Keep hands off the outboard side and top of a mower's engine belts. 300 a year.

Datum: on the engine bed, under the crankshaft, in the belts' middle plane. Two 90 mm pulleys carry belts 19 mm wide over all. The crankshaft is 145 mm up. The countershaft is 193 mm ahead and 130 up; it is 25 mm thick and runs on outboard. Its bearing reaches 53 mm outboard and sits on a plate that screens that pulley's outboard side; the plate's outer face is 31 mm outboard and its front edge 249 mm ahead. The shaft's end bolt reaches 24 mm inboard.

Fixing points: M6 nuts in the bed, 85 mm outboard, at 85 mm ahead and 83 behind; and a stay with its top face 227 mm up, 155 ahead and 7 outboard, drilled for M6. The engine's face stands about 60 mm inboard, but its crankcase ends 112 mm ahead: the countershaft pulley is open on its inboard side, with the cutter's hood below it. All of this swings together.

The guard sees engine shake, wet grass and someone leaning on it. It has to come off for belt changes.

A single sheet can cover the outboard side and the top, though it does not close them: a wall outboard of the belts and a roof over them. Two ends and a strip, welded in, close what it leaves open at the front, at the rear and beside the bearing. All are 1.9 mm S235, laser cut. The sheet is folded twice into a Z, the strip twice to follow the wall's edge, and the whole is powder coated.

The wall's inner face stands 65 mm outboard, 12 mm clear of the bearing. Its foot turns outward, so both bolts are reached from outside. The roof rests on the stay and runs to 13 mm inboard of the belts' middle, which covers them both. Three M6 bolts through 6.6 mm holes hold the guard.

The countershaft has to pass through the wall's plane. There the bearing's plate screens the pulley, so the wall is cut away below 165 mm, which leaves 22 mm over the shaft and lets the guard lift straight off. Ahead of the shaft the wall comes down again, to hold the front end.

A shorter sheet, 228 mm long ahead, would end 10 mm short of the countershaft pulley's rim, and the belts could be reached from there. So wall and roof run on to 257 mm ahead. The front end stands 17 mm clear of the rim and reaches down to 4 mm over the hood; the rear end stops 2 mm over the bed. The strip shuts the 34 mm between wall and bearing plate down to 3.

The inboard side needs a back sheet of its own, because one on this guard would meet the muffler as the guard lifts off. Without it, hands get in at the countershaft pulley's inboard side and through the 47 mm or so between roof and engine. It is asked of the engine bed's designer: 1.9 mm thick, 30 mm inboard, from 252 mm ahead to 98 behind, and from hood and bed to 222 mm up, where it turns outward under the roof to 9 mm inboard. That leaves 7 mm at this guard's ends and 5 under its roof. The engine pulley hides the opening for its own hub. Ahead of the crankcase the back sheet is a separate, bolted piece, which comes off for belt changes. The clutch cable and the two switch leads cross the back sheet, so it needs close slits for them, open to its edge to let it come off.

Below about 70 mm up, the bearing's plate draws back from the strip and leaves a hole. Its designer is asked to run the plate on, from 139 mm ahead at 75 mm up to 100 ahead at the bed, and 40 mm down into the slit ahead of the bed, with close holes for the clutch cable and the two switch leads that cross there.

This guard can be made now, but it does not keep hands off alone: the belts must not run until the back sheet and the longer plate are fitted.

CAD program (build123d, mm):

```python
"""Belt guard. x runs to the rear, -y outboard and z up; the brief's datum is at (-15, -81, 285)."""

import math
from build123d import *

LEFT, RIGHT = SIDES = (-1, 1)
COVER = 1.9
PANEL = 2.66
WALL = 3.42
PLATE = 4.76
BEND_R = {COVER: 2, PANEL: 3, WALL: 4, PLATE: 5}
CLEAR = {3: 3.2, 4: 4.5, 5: 5.5, 6: 6.6, 8: 9, 10: 11, 12: 13, 20: 20.5}
BED_TOP = 285
COUNTER = (-208, 415)
COUNTER_BOLTS = 76
GUARD_Y, GUARD_TOP, GUARD_EDGE_Y, GUARD_BOLTS_X, GUARD_BOLTS_Y = -148, 514, -68, (-100, 68), -166
STAY_X, STAY_Y = COUNTER[0] + COUNTER_BOLTS / 2, -88


def outline(*corners, on=Plane.XZ):
    """A flat face through corners (u, v) or (u, v, radius)."""
    points, edges, ends = [Vector(*c[:2]) for c in corners], [], []
    for k, (corner, here) in enumerate(zip(corners, points)):
        back, ahead = (points[k - 1] - here).normalized(), (points[(k + 1) % len(points)] - here).normalized()
        radius, half = (corner[2] if len(corner) > 2 else 0), math.acos(max(-1, min(1, back.dot(ahead)))) / 2
        ends.append((here + back * (radius / math.tan(half)), here + ahead * (radius / math.tan(half))))
        if radius:
            edges.append(Edge.make_three_point_arc(ends[-1][0], here + (back + ahead).normalized() * (radius / math.sin(half) - radius), ends[-1][1]))
    edges += [Edge.make_line(a[1], b[0]) for a, b in zip(ends, ends[1:] + ends[:1]) if (a[1] - b[0]).length > 1e-6]
    face = Face(Wire.combine(edges)[0])
    return on * (face if face.normal_at().Z > 0 else -face)


def folded(line, t, on, radius=None):
    """The section of a folded sheet, t thick about its middle line."""
    points = [Vector(*p) for p in line]
    ways = [(b - a).normalized() for a, b in zip(points, points[1:])]
    faces = []
    for side in SIDES:
        corners = []
        for here, a, b in zip(points, ways[:1] + ways, ways + ways[-1:]):
            across, turn = Vector(-a.Y - b.Y, a.X + b.X) / (1 + a.dot(b)), a.cross(b).Z * side
            spot = here + across * (side * t / 2)
            corners.append((spot.X, spot.Y, 0 if abs(turn) < 1e-9 else (radius or BEND_R[t]) + t * (turn < 0)))
        faces.append(corners)
    return outline(*faces[0], *reversed(faces[1]), on=on)


face, top, foot = GUARD_Y + COVER / 2, GUARD_TOP - COVER / 2, BED_TOP + COVER / 2
front, rear = -272, 88
end_foot, end_edge, strip_edge = 383, -58, -115  # the front end clears the hood, both ends the back sheet, and the strip the bearing's plate
with BuildPart() as guard:
    extrude(folded(((GUARD_Y - 30, foot), (face, foot), (face, top), (GUARD_EDGE_Y, top)), COVER, Plane.YZ.offset(front)), rear - front)
    extrude(outline((front, GUARD_TOP + 1), (front, end_foot), (-240, end_foot, 4), (-240, 450, 4), (-180, 450, 4), (-180, 395, 10),
                    (-124, BED_TOP + 10), (-124, BED_TOP - 1),
                    (rear, BED_TOP - 1), (rear, GUARD_TOP + 1)), 200, mode=Mode.INTERSECT)
    for x, z in ((front, end_foot), (rear - COVER, BED_TOP + 2)):  # the welded ends
        extrude(outline((face, top, 3), (face, z), (end_edge, z, 4), (end_edge, top, 4), on=Plane.YZ.offset(x)), COVER)
    # a welded strip follows the wall's cut edge and shuts the gap to the bearing's plate
    strip = ((front + COVER / 2, 454), (-155, 454), (-155, 354), (-119, BED_TOP + 5))
    extrude(folded(strip, COVER, Plane.XZ.offset(-strip_edge)), strip_edge - face)
    with Locations(*[(x, GUARD_BOLTS_Y, BED_TOP + COVER) for x in GUARD_BOLTS_X], (STAY_X, STAY_Y, GUARD_TOP)):
        Hole(CLEAR[6] / 2, COVER)

result = guard.part
```
